A glass code disc has to ride on the end of a motor shaft at up to 4500 rpm. Design the piece between them, 50,000 a year.

Datum: the shaft's end face, positive away from the motor. The shaft is 4.99 in diameter, free for 8 mm below the datum, with an M2.5 thread 6.5 deep in its end; the screw is 8 long, with a head 4.5 wide and 2.5 high.

The disc is 26 in diameter, has a bore of 10 and is 1 thick. Its lower face lies at 5.0. It is nudged by hundredths until it runs true, then bonded. Light passes upward through it between radius 8.2 and 12.6, on one side. There a lens holder stands 5.6 from the axis up to -1.1, and the lens rises to 0.3 from radius 6.9 outward. A circuit board lies at 8.2.

What counts is that the disc's seat runs square and true to the bore. Both are turned surfaces, so I make it from free-cutting brass bar: sleeve and bore first, then the seat, true to the sleeve in a collet.

The sleeve covers 8 mm of shaft with 0.01 play, which keeps the hub from tilting. It is 10 outside and passes the lens holder by 0.6. A 2.5 web lies on the shaft's end under the screw, which leaves 5.5 mm of thread length below it. The head sinks in a 5.5 recess.

The flange under the disc is 16 in diameter. Its edge at radius 8 stays 0.2 inside the light, and it leaves a 3 mm wide ring for the adhesive. At 4 thick its underside is at 1.0, above the lens. A spigot of 9.96 takes the disc with 0.04 play: enough to nudge it true before the adhesive sets. The spigot ends at 6.3, well below the board.

CAD program (FreeCAD, mm):

```python
"""Encoder hub. Z = 0 is the face that its screw clamps on the shaft's end; the disc's angle to the magnets on the motor's rotor is measured afterwards, and stored on the circuit board above it."""

import FreeCAD as App
import Part
from FreeCAD import Vector

LEAD_IN = 0.3
TAIL_D = 5
SHAFT_END = 76.5
HUB_SLEEVE_D, HUB_SEAT_L, HUB_WEB_T, HUB_FLANGE_D, HUB_FLANGE_T = 10, 8, 2.5, 16, 4
HUB_SPIGOT_H, HUB_HOLE_D, HUB_RECESS_D = 1.3, 2.9, 5.5
DISC_BORE = 10
DISC_PLAY = 0.04
DISC_Z = 81.5


def turned(*points):
    """Half the section of a round piece, from (diameter, z) corners."""
    corners = [Vector(d / 2, 0, z) for d, z in points]
    return Part.Face(Part.makePolygon(corners + corners[:1]))


disc, spigot = DISC_Z - SHAFT_END, DISC_BORE - DISC_PLAY
top = disc + HUB_SPIGOT_H
section = turned((TAIL_D + 2 * LEAD_IN, -HUB_SEAT_L), (HUB_SLEEVE_D, -HUB_SEAT_L), (HUB_SLEEVE_D, disc - HUB_FLANGE_T), (HUB_FLANGE_D, disc - HUB_FLANGE_T),
                 (HUB_FLANGE_D, disc), (spigot, disc), (spigot, top - LEAD_IN), (spigot - 2 * LEAD_IN, top), (HUB_RECESS_D, top), (HUB_RECESS_D, HUB_WEB_T),
                 (HUB_HOLE_D, HUB_WEB_T), (HUB_HOLE_D, 0), (TAIL_D, 0), (TAIL_D, LEAD_IN - HUB_SEAT_L))
hub = section.revolve(Vector(0, 0, 0), Vector(0, 0, 1), 360)

result = hub
Part.show(result)
```
